The switchroom of a transportable substation has an insulated floor. This part closes one half of it from below and carries the rock wool between the joists.

Positions: x from the house's middle line, y from the middle of its length, heights from the underside of the base.

- Nine joists, 60 mm wide, cross the room at 800 mm pitch, from y = -3200 to +3200. Their undersides are at 5 mm.
- The side beam's lower flange ends at x = 1195. The other half of the floor begins at x = 0.
- Site cables rise through two openings in the deck above, 480 mm in x by 440 mm in y with 20 mm corners, centred on x = 870, y = ±2000. They must stay free.
- The wool weighs 4.6 kg/m².
- Nothing may hang below the base, which stands on foundation beams.
- Underside exposed to damp air, -45 to +40 °C.
- 40 a year.

Only 5 mm of height is free between joists and foundation, so this is a flat sheet with no folded edges. It is laser-cut from 1.5 mm DC01, welded up against the joists and painted with the frame. Its underside then lies 3.5 mm above that of the base.

The sheet measures 1192 x 6460 mm. It reaches from the middle line to 3 mm short of the beam's flange and ends flush with the outer edges of the first and last joists, so every edge across the house has steel to lie on. The flange lies at the same height: a sheet of the full 1195 mm has no play between it and the other half, and jams if the frame is welded a millimetre narrow. Sealant closes the gap of 3 mm.

Sheet and wool together weigh 11.8 + 4.6 = 16.4 kg/m², or 161 Pa. Over the clear 740 mm between two joists, a strip held at both sides sags 161e-6 x 740⁴ / (384 x 210,000 x 0.281) = 2.1 mm, which stays within the 3.5 mm.

The two cable openings repeat those of the deck, so that a cable passes straight up.

The model, in FreeCAD:

```python
"""Front floor pan. z = 0 is its upper face, 5 above the underside of the base."""

import FreeCAD as App
import Part
from FreeCAD import Vector


def about(size, middle=0):
    """The two ends of a size that is centred on middle."""
    return middle - size / 2, middle + size / 2


HALF_W = 1350
WALL = 75
IN_X = HALF_W - WALL
BEAM_LEG = 80
JOIST_W = 60
BAY = 800
DECK_X = IN_X - BEAM_LEG
PLAY = 3  # between the sheet and the beam's flange, which lies at the same height
DECK_Y = 4 * BAY
HATCH_X, HATCH = 870, (480, 440)  # openings in the floor for the site's cables
MV_HATCHES = about(5 * BAY)  # y of the openings' middles


def block(x, y, z):
    """A box between two values on each axis."""
    return Part.makeBox(x[1] - x[0], y[1] - y[0], z[1] - z[0], Vector(x[0], y[0], z[0]))


def rounded(x, y, z, radius):
    """A box with round upright edges between two values on each axis."""
    box = block(x, y, z)
    upright = [e for e in box.Edges if e.BoundBox.ZLength > (z[1] - z[0]) / 2]
    return box.makeFillet(radius, upright)


def hatches(places, span):
    return [rounded(about(HATCH[0], HATCH_X), about(HATCH[1], y), span, 20) for y in places]


openings = MV_HATCHES

sheet = block((0, DECK_X - PLAY), about(2 * DECK_Y + JOIST_W), (-1.5, 0))
for hatch in hatches(openings, (-1.5, 0)):
    sheet = sheet.cut(hatch)

result = sheet
Part.show(result)
```
